A carriage moves a lifting column along x in front of a wall. x is from its middle, y back from the wall's front face, z up from the deck.

- Rail blocks: centred at y -103 and 36, 32 wide, 58.8 long, tops at z 15, M3 threads 25 x 25.
- Wall: y 0 to 2.5, lower edge at z 10. Front cover: back face at y -121.
- Column: 61 wide, y -99.5 to -26, seat at z 32.3. M6 threads 19 deep at (±23.5, -34), reached from below; 4 mm dowels at (±23.5, -44).
- Under the column at (-8, -70.5): a brake of 32 mm diameter down to z 16.3, an encoder of 21 mm to z 9.3. Their leads rise at x 13.
- Brake plate, over the brake: x -27.5 to 15.5, y -96.5 to -51.5, underside at z 32.3, level with the column's.
- Connector: 28 x 8 at (0, -37), 9 deep; three flat cables, each 10 x 1.2, reach it from behind the wall.
- Belt post: M4 at (0, 25.3) and (19, 25.3), z 32.3.
- End buffers: x ±30.5, y 18, z 24.
- Load: 85 N at y -60.5.
- 150 a year.

The load sits in front of the wall and the belt behind it, so the piece has to pass through the 10 mm gap under the wall. I make it one block of 6061-T6, milled, with two deep ends and a thin tongue between. The tongue is 7.3 mm thick, 1.5 mm above the deck and 1.2 mm below the wall.

The load lies between the rails. The rear block carries 85 x 42.5 / 139 = 26 N, which bends the tongue with 26 x 62 = 1600 N mm, or about 4 MPa beside the cable channel. That channel, 20 mm wide and 3.5 deep, leads the flat cables along the underside to the connector. Stacked, the three are 3.6 mm thick, so they stand 0.1 mm out of it, 1.4 mm above the deck. The channel should be 4 mm deep; the tongue keeps 3.3 mm over it, and the stress stays at about 4 MPa.

A round well of 33.2 mm clears the brake and encoder. The M6 heads are sunk 12.8 mm from below, so the column comes off without touching the rails. One flank of the rear pocket lies against its rail block and squares the carriage.

The part in CadQuery (millimetres):

```python
"""Carriage. z = 0 is its underside, 1.5 above the deck; the constants count heights from the table, 97.7 below the deck. The tongue passes under the wall."""

import cadquery as cq

FRONT = -130  # the wall's face is y = 0
PLATE = 12.7  # half-inch tooling plate
BASE_Z = 85
DECK = BASE_Z + PLATE
FASCIA_T = 9
WALL_T = 2.5
LOCK_D = 10
RAIL_15 = dict(width=15, height=10, waist=12.6, pitch=40, sink=4.5, top=16, gap=4, block=(58.8, 43.4, 32), holes=(25, 25), deep=4.5)  # MGN15H: M3 x 4 and its run-out
X_RAIL_Y = (-103, 36)
X_RAIL_Z = DECK - 1  # each rail lies in a groove, against its front flank
X_BLOCK_BOLTS = [(i * RAIL_15["holes"][0] / 2, y + j * RAIL_15["holes"][1] / 2) for y in X_RAIL_Y for i in (-1, 1) for j in (-1, 1)]
CARRIAGE_Z, CARRIAGE_TOP, TONGUE_TOP = DECK + 1.5, 130, 106.5
POST_BOLTS = [(0, 25.3), (19, 25.3)]
COLUMN_W = 61
COLUMN_FRONT = -99.5
COLUMN_BACK = -26
COLUMN_BOLTS, COLUMN_DOWELS = [(-23.5, -34), (23.5, -34)], [(-23.5, -44), (23.5, -44)]
PLUG_AT, PLUG = (0, -37), (28, 8, 9)
Z_SCREW = (-8, -70.5)
HOUSING_BOX = (-27.5, 15.5, -96.5, -51.5)
BRAKE_PLATE_RELIEF = 0.5  # in the carriage, under and round the brake plate, so that only the column seats
PITCH = {2: 0.4, 2.5: 0.45, 3: 0.5, 4: 0.7, 5: 0.8, 6: 1, LOCK_D: 1}  # coarse, but for M10 x 1
CLEAR = {2: 2.4, 2.5: 2.9, 3: 3.4, 4: 4.5, 5: 5.5, 6: 6.6}
COUNTERBORE = {2.5: 5.2, 3: 6.2, 4: 8, 5: 9.5, 6: 11}
LEAD_IN = 0.3


def block(x0, x1, y0, y1, z0, z1, radius=0):
    """A block between these faces, its upright edges rounded if a radius is given."""
    middle = ((x0 + x1) / 2, (y0 + y1) / 2, (z0 + z1) / 2)
    piece = cq.Workplane("XY", origin=middle).box(abs(x1 - x0), abs(y1 - y0), abs(z1 - z0))
    return piece.edges("|Z").fillet(radius) if radius else piece


half, height, seat = COLUMN_W / 2, CARRIAGE_TOP - CARRIAGE_Z, X_RAIL_Z + RAIL_15["top"] - CARRIAGE_Z
toe, tail, wide = FRONT + FASCIA_T + 1.5, X_RAIL_Y[1] + 21, RAIL_15["block"][2] / 2 + 0.5
top = cq.Workplane("XY", origin=(0, 0, height))
under = cq.Workplane("YX")  # faces down; its x is the carriage's y

carriage = block(-half, half, toe, tail, 0, height, 2)
for s in (-1, 1):
    carriage = carriage.cut(block(s * 28, s * 50, toe - 20, COLUMN_FRONT, 0, height, 4.2))
carriage = carriage.edges("|Z").edges("<Y").fillet(2)
carriage = carriage.cut(block(-half, half, COLUMN_BACK, WALL_T + 3.5, TONGUE_TOP - CARRIAGE_Z, height))
for s in (-1, 1):
    carriage = carriage.cut(block(s * 19.5, s * 40, toe - 9, COLUMN_FRONT - 0.5, height - 3.5, height, 3.2))
for y, ahead in zip(X_RAIL_Y, (wide + 1, RAIL_15["block"][2] / 2)):  # room for the rail blocks; the rear one lies against its front wall
    carriage = carriage.cut(block(-half, half, y - ahead, y + wide, 0, seat))
carriage = (
    carriage.copyWorkplane(top)
    .pushPoints(X_BLOCK_BOLTS)
    .cboreHole(CLEAR[3], COUNTERBORE[3], height - seat - 4)
)

# for brake and encoder
well = (
    cq.Workplane("XY")
    .center(*Z_SCREW)
    .circle(16.6)
    .extrude(height)
    .union(block(Z_SCREW[0], HOUSING_BOX[1] + 1, Z_SCREW[1] - 4.3, Z_SCREW[1] + 4.3, 0, height, 4.2))
)
carriage = carriage.cut(well)
carriage = carriage.cut(block(Z_SCREW[0] - 8, Z_SCREW[0] + 8, X_RAIL_Y[0], Z_SCREW[1], 0, seat))  # the well opens squarely into the front block's room

# room for the brake plate
x0, x1, y0, y1 = HOUSING_BOX
carriage = carriage.cut(
    block(
        x0 - BRAKE_PLATE_RELIEF,
        x1 + BRAKE_PLATE_RELIEF,
        y0 - BRAKE_PLATE_RELIEF,
        y1 + BRAKE_PLATE_RELIEF,
        height - BRAKE_PLATE_RELIEF,
        height,
        5.5 + BRAKE_PLATE_RELIEF,
    )
)

# the connector's nest
nest = (
    cq.Workplane("XY", origin=(*PLUG_AT, height))
    .slot2D(PLUG[0] + 0.1, PLUG[1] + 0.1)
    .extrude(-PLUG[2])
)
carriage = carriage.cut(nest)
for y in (PLUG_AT[1], 14):  # the flat cable's way
    carriage = carriage.cut(block(-10, 10, y - 3.3, y + 3.3, 0, height, 3.2))
carriage = carriage.cut(block(-10, 10, PLUG_AT[1] - 4, 18, 0, 3.5, 3.2))

carriage = (
    carriage.copyWorkplane(under)
    .pushPoints([(y, x) for x, y in COLUMN_BOLTS])
    .cboreHole(CLEAR[6], COUNTERBORE[6], 12.8)
)
# H7 dowel holes with their lead-in, and a smaller hole under the shoulder
carriage = (
    carriage.copyWorkplane(top)
    .pushPoints(COLUMN_DOWELS)
    .cskHole(4, 4 + 2 * LEAD_IN, 90, 8)
)
carriage = carriage.copyWorkplane(top).pushPoints(COLUMN_DOWELS).hole(4 - 0.2, 8 + 0.5)
# blind threads, and their core holes three pitches deeper
carriage = (
    carriage.copyWorkplane(top)
    .pushPoints(POST_BOLTS)
    .cboreHole(4 - PITCH[4], 4, 8.5, 8.5 + 3 * PITCH[4])
)

result = carriage
```
